A robot's drive wheel needs a body that joins its moulded tyre, 150 mm across and 44 mm wide, to the gear and bearings inside. From the inner face outward it carries the tyre (5 to 49 mm) and houses a motor 116 mm across that turns on its own (6 to 26 mm), a ring gear of 118.09 mm, straight-knurled and pressed in, that drives it (26.5 to 34 mm), a standing plate 88 mm across that ends at 40.5 mm, and a bearing of 28 x 8 mm that ends at 50 mm; a cover with a 118.95 mm spigot closes the inner face with six M3 screws on 128 mm, and a cap the outer face with six on 36 mm. It carries 450 N and 40 N m on factory floors, and a body panel stands at 60 mm.

All the inner seats must run true to each other, so their diameters fall in one direction: 119, 118, 112 and 28 mm. One set-up from the open inner face then turns them all. The 119 mm bore clears the motor by 1.5 mm all round, and the 8 mm web starts 1.5 mm beyond the standing plate.

6061-T6 keeps the wheel light and turns quickly. The outside is 136 mm, which leaves 7 mm of tyre and an 8.5 mm wall at the inner face, enough for blind M3 threads 8 mm deep.

At 40 N m the tyre pulls on its seat with 40 / 0.068 = 588 N. I don't leave that to the bond alone: two grooves 4 mm wide and 2 mm deep hold the tread sideways, and twelve drilled pockets of 6 mm between them stop it creeping round.

CAD program (FreeCAD, mm):

```python
"""Rim."""

import math
import FreeCAD as App
import Part
from FreeCAD import Vector

WHEEL_W = 44
RIM_D = 136
RIM_W = 50
TYRE_FROM = 5
TYRE_MIDDLE = TYRE_FROM + WHEEL_W / 2
GEAR_TO = 34
RING_D = 118
CARRIER_FROM = 34.5
CARRIER_T = 6
COVER_PCD = 128
CAP_PCD = 36
N7 = -0.01
CARRIER_GAP = 1.5
RIM_WEB = CARRIER_FROM + CARRIER_T + CARRIER_GAP
TYRE_GROOVES, TYRE_GROOVE_D, TYRE_KEY, TYRE_KEYS = ((17, 21), (33, 37)), 132, (6, 2.5), 12  # the tread is keyed into the rim both ways
RIM = [(RIM_D, 0, RIM_W)], [(119, 0, 26), (RING_D, 26, GEAR_TO), (112, GEAR_TO, RIM_WEB), (28 + N7, RIM_WEB, RIM_W)]
PITCH = {3: 0.5, 4: 0.7, 5: 0.8, 6: 1, 8: 1.25, 10: 1.5}
EDGE = 0.4  # lead-in on turned edges
Z = Vector(0, 0, 1)


def circle_of(d, count, start=0):
    return [(d / 2 * math.cos(a), d / 2 * math.sin(a)) for a in (math.radians(start + 360 * k / count) for k in range(count))]


def revolved(*corners):
    """A polygon of (radius, z), turned about the Z axis."""
    points = [Vector(r, 0, z) for r, z in corners]
    face = Part.Face(Part.makePolygon(points + points[:1]))
    return face.revolve(Vector(0, 0, 0), Z, 360)


def holes(spots, d, z0, z1):
    return [Part.makeCylinder(d / 2, z1 - z0, Vector(x, y, z0)) for x, y in spots]


def blind_threads(spots, m, depth):
    """Tapped to depth, drilled two pitches deeper."""
    drill = round(m - PITCH[m] + 0.01, 1)
    return holes(spots, m, 0, depth) + holes(spots, drill, 0, depth + 2 * PITCH[m])


def stepped(steps, outward, edge=EDGE):
    """(radius, z) along a row of steps, with a chamfer on each edge that stands out."""
    line = []
    for k, (d, z0, z1) in enumerate(steps):
        for z, way, other in ((z0, 1, k - 1), (z1, -1, k + 1)):
            drop = (d - steps[other][0]) / 2 * outward if 0 <= other < len(steps) else math.inf
            c = min(edge, (z1 - z0) / 4, drop / 2) if drop > 0.45 else 0
            line += [(d / 2 - outward * c, z), (d / 2, z + way * c)][::way] if c else [(d / 2, z)]
    return line


def turned(outside, inside):
    """A turned piece, bored right through."""
    return revolved(*stepped(outside, 1), *stepped(inside, -1)[::-1])


def band(inner, outer, z0, z1):
    """A plain ring."""
    base = Vector(0, 0, z0)
    return Part.makeCylinder(outer / 2, z1 - z0, base).cut(Part.makeCylinder(inner / 2, z1 - z0, base))


def tyre_key():
    """A drilled pocket with its point, from 1 above the rim."""
    r, deep = TYRE_KEY[0] / 2, TYRE_KEY[1]
    return revolved((0, 1), (r, 1), (r, -deep), (0, -deep - 0.6 * r))


TYRE_KEY_PLACES = [
    App.Placement(Vector(x, y, TYRE_MIDDLE), App.Rotation(Z, Vector(x, y, 0)))
    for x, y in circle_of(RIM_D, TYRE_KEYS, 15)
]

key = tyre_key()
rim = turned(*RIM)
for groove in TYRE_GROOVES:
    rim = rim.cut(band(TYRE_GROOVE_D, RIM_D + 1, *groove))
rim = rim.cut([key.transformed(place.toMatrix()) for place in TYRE_KEY_PLACES])
rim = rim.cut(blind_threads(circle_of(COVER_PCD, 6), 3, 8))
rim = rim.cut(holes(circle_of(CAP_PCD, 6), 3, RIM_WEB, RIM_W))

result = rim
Part.show(result)
```
